- Holds the removable canopy of a crop-spraying drone above the hub's upper plate.
- Datum: the plate's top face. The canopy's flat roof has its underside 40.7 mm above it.
- From below, an M4 x 10 screw comes through the 2.28 mm plate.
- From above, another M4 x 10 comes through a 0.8 mm washer and the 2 mm roof. It is undone for service while the canopy still hides the post, so the post must stay still with no spanner on it.
- The canopy weighs under 0.5 kg and rests on four posts. A hard landing at about 8 g puts some 10 N on each.
- Damp air with traces of fertiliser.
- 1,200 a year.

Ten newtons is next to nothing, so the screws set the size. I take 7.94 mm hexagonal 6061 bar, which leaves 2 mm of metal between an M4 thread and the flats. The hexagon also gives a spanner its grip at assembly, with no flats to mill.

In service no spanner reaches the post, and undoing the upper screw drags it round the way that loosens it from the lower one. So the lower screw goes in with medium-strength threadlocker and is tightened fully, with a spanner on the post, before the canopy goes on. The upper screw gets grease instead, so that it does not seize, and is tightened only lightly on its washer. The rotors would shake such a screw loose, so it is bought with a nylon patch on its thread, which drags less than the locked lower screw holds.

The bar is sawn, then faced in the lathe to 40.7 mm and tapped at both ends. The lower screw reaches 7.7 mm into the post and the upper one 7.2 mm. Threads 10 mm deep in 13 mm holes take both without bottoming. Almost 15 mm of solid bar stays between the holes. Drilling right through would save little mass and make a longer hole. Anodising guards against fertiliser; the threads are masked.

The model, in FreeCAD:

```python
"""Canopy post."""

import math

import FreeCAD as App
import Part
from FreeCAD import Vector

PITCH = {3: 0.5, 4: 0.7, 5: 0.8, 6: 1}
TAP_4 = (10, 13)
ARM_Z = 500
CLAMP_H = 50
PLATE_T = 2.28
UPPER_Z = ARM_Z + CLAMP_H / 2
SHELL_T = 2
EAVE_Z = 528
CROWN = [(EAVE_Z, 170.6, 166.6, 170.6, 166.6), (532, 169, 165, 169, 165), (535, 163, 160.5, 164.5, 161), (537.5, 146, 150, 156.5, 152),
         (541, 126, 137, 148, 143), (547, 113, 127, 140, 135), (556, 104, 119, 132, 127), (564, 97, 112, 124, 119),
         (568.5, 90, 105, 116, 111), (570, 82, 96, 107, 102)]  # height, then the distance of the faces at 0, 30, 60 and 90 degrees
CANOPY_Z = CROWN[-1][0]
POST_AF = 7.938
CANOPY_POST_H = CANOPY_Z - SHELL_T - UPPER_Z - PLATE_T


def blind_thread(d, threaded, drilled):
    """The room of a tapped blind hole, from z = 0 down."""
    core = (d - PITCH[d]) / 2
    thread = Part.makeCylinder(d / 2, threaded, Vector(0, 0, -threaded))
    drill = Part.makeCylinder(core, drilled - threaded, Vector(0, 0, -drilled))
    return thread.fuse(drill)


corner_r = POST_AF / 2 / math.cos(math.radians(30))
corners = [Vector(corner_r * math.cos(math.radians(a)), corner_r * math.sin(math.radians(a)), 0) for a in range(0, 360, 60)]
post = Part.Face(Part.makePolygon(corners + corners[:1])).extrude(Vector(0, 0, CANOPY_POST_H))

hole = blind_thread(4, *TAP_4)
post = post.cut(hole.translated(Vector(0, 0, CANOPY_POST_H)))
post = post.cut(hole.rotated(Vector(0, 0, 0), Vector(1, 0, 0), 180))

result = post
Part.show(result)
```
